- Insulating body of a brick that carries current over 48 mm inside a toy; a child presses it on like any other brick.
- Datum: centre of the base.
- Underneath: a row of seven places, 8 mm apart, with five studs, each 4.9 mm across and 1.8 mm high. The second and third places from one end are empty, but a child may press the brick on seven studs too. The outer two, which carry the current, and the one beside the outer stud at the other end are metal.
- Inside: one metal strip, 2.8 mm wide and 0.25 mm thick, lies under the roof. At each end it bends down beside the metal stud as a spring, reaching 2.7 mm out from the stud's axis and 3.0 mm at its flared tip.
- On top, at 9.6 mm: metal studs at ±24 mm with 2.4 mm shanks, riveted to the strip. Bricks also press on between them.
- Alongside: brick faces 8.2 mm apart.
- Need: 20,000 a year.

The strip needs a clear way down the middle, just where a narrow brick normally has its pins. So the grip moves to the sides. Pairs of small ribs stand on the walls at each stud, and slanted corners do the same at the ends. They are 4.88 mm apart across the stud, 0.02 mm tight, and centre it. Between them a channel of 3.2 mm lets the strip in from below.

Each end wall is recessed to 2.8 mm from the stud's axis. The spring then has 0.1 mm behind it and cannot be overbent, and 1.1 mm of wall remains. At the mouth the recess opens to 3.2 mm for the flared tip.

The shell is ABS, 55.8 × 7.8 × 9.6 mm, with a 1.2 mm roof. Five moulded studs stand on it, and a 2.45 mm hole at each end takes a metal one. It has no undercuts, so a plain mould parted at the rim makes it.

The model, in build123d:

```python
"""Wire shell 1x7."""

import math
from build123d import *

PITCH = 8
PLATE = 3.2  # height of one level; a brick is three
GAP = 0.1  # each side, inside the grid
STUD_D, STUD_H = 4.9, 1.8
CLUTCH = 4.8  # width of what grips a stud; the grip asks for brick moulds, which hold 0.02
GRIP_H = 2  # the straight part of an underside
ROOF = 1.2
LEAD_IN = 0.3
DRAFT, ROUND_DRAFT = 0.5, 0.8  # on flat walls and on round cores
FINGER_KNEE = 0.9
FINGER_ROOM, FINGER_MOUTH = 2.8, 3.2  # depth of its recess in the end wall, from the stud's axis
CHANNEL_W = 3.2  # the strip's way in, between the ribs
CORNER_GRIP, SHELL_RIB_W = 4.88, 0.6  # across the slanted corners and ribs that centre a block on each stud; a rib's crest
WIRE_SEAT = 3 * PLATE - ROOF  # height of the strip's upper face
TERMINAL_HOLE = 2.45
LEAN = math.tan(math.radians(ROUND_DRAFT))


def span(n):
    return n * PITCH - 2 * GAP


def grid(nx, ny, z=0):
    return [((i - (nx - 1) / 2) * PITCH, (j - (ny - 1) / 2) * PITCH, z) for i in range(nx) for j in range(ny)]


def turned(*points):
    """A solid of revolution about z from (radius, z) corners."""
    with BuildPart() as part:
        with BuildSketch(Plane.XZ):
            Polygon(*points, align=None)
        revolve(axis=Axis.Z)
    return part.part


def spigot(d, h):
    return turned((0, 0), (d / 2, 0), (d / 2, h - LEAD_IN), (d / 2 - LEAD_IN, h), (0, h))


def block(length, width, height, draft=DRAFT):
    with BuildPart() as part:
        with BuildSketch():
            Rectangle(length, width)
        extrude(amount=height, taper=draft)
    return part.part


def contact_room(n, seat, ribs):
    """The room under the block: walls, ribs and slanted corners grip the studs, and each end wall is recessed for a finger.

    ribs: (x of a stud, side of it) for each pair of ribs."""
    end, draft = (n - 1) * PITCH / 2, (seat - GRIP_H) * math.tan(math.radians(DRAFT))
    with BuildPart() as room:
        for z, depth, inset in ((0, FINGER_MOUTH, 0), (FINGER_KNEE, FINGER_ROOM, 0), (GRIP_H, FINGER_ROOM, 0), (seat, FINGER_ROOM, draft)):
            wall, slot, corner = CLUTCH / 2 - inset, CHANNEL_W / 2 - inset, (CORNER_GRIP / 2 - inset) * math.sqrt(2)
            flank, back = [(corner - wall, wall), (corner - slot, slot)], corner - slot + SHELL_RIB_W + 2 * inset
            edge = [(way * (end + x), y) for way in (-1, 1) for x, y in (*flank, (depth - inset, slot))]
            edge += [(at + way * x, y) for at, way in ribs for x, y in (*flank, (back, slot), (back + LEAD_IN, wall))]
            edge.sort()
            with BuildSketch(Plane.XY.offset(z)):
                Polygon(*[(x, -y) for x, y in edge], *edge[::-1], align=None)
        loft(ruled=True)
    return room.part


def contact_shell(n, levels, seat, studs, ribless=()):
    """The shell of the block: a hole for a metal stud at each end, over the seat of the strip."""
    height, ends = levels * PLATE, (n - 1) * PITCH
    ribs = [(x, way) for k, (x, _, _) in enumerate(grid(n, 1)) for way in (-1, 1) if 0 <= k + way < n and k not in ribless]
    with BuildPart() as part:
        add(block(span(n), span(1), height))
        add(contact_room(n, seat, ribs), mode=Mode.SUBTRACT)
        with Locations((0, 0, seat)), GridLocations(ends, 0, 2, 1):
            add(terminal_hole(height - seat), mode=Mode.SUBTRACT)
        for at in studs:
            with Locations(at):
                add(spigot(STUD_D, STUD_H))
    return part.part


def terminal_hole(depth):
    r = TERMINAL_HOLE / 2
    return turned((0, 0), (r + (depth - ROOF / 2) * LEAN, 0), (r, depth - ROOF / 2), (r, depth), (0, depth))


n = 7

result = contact_shell(n, 3, WIRE_SEAT, grid(n, 1, 3 * PLATE)[1:-1])
```
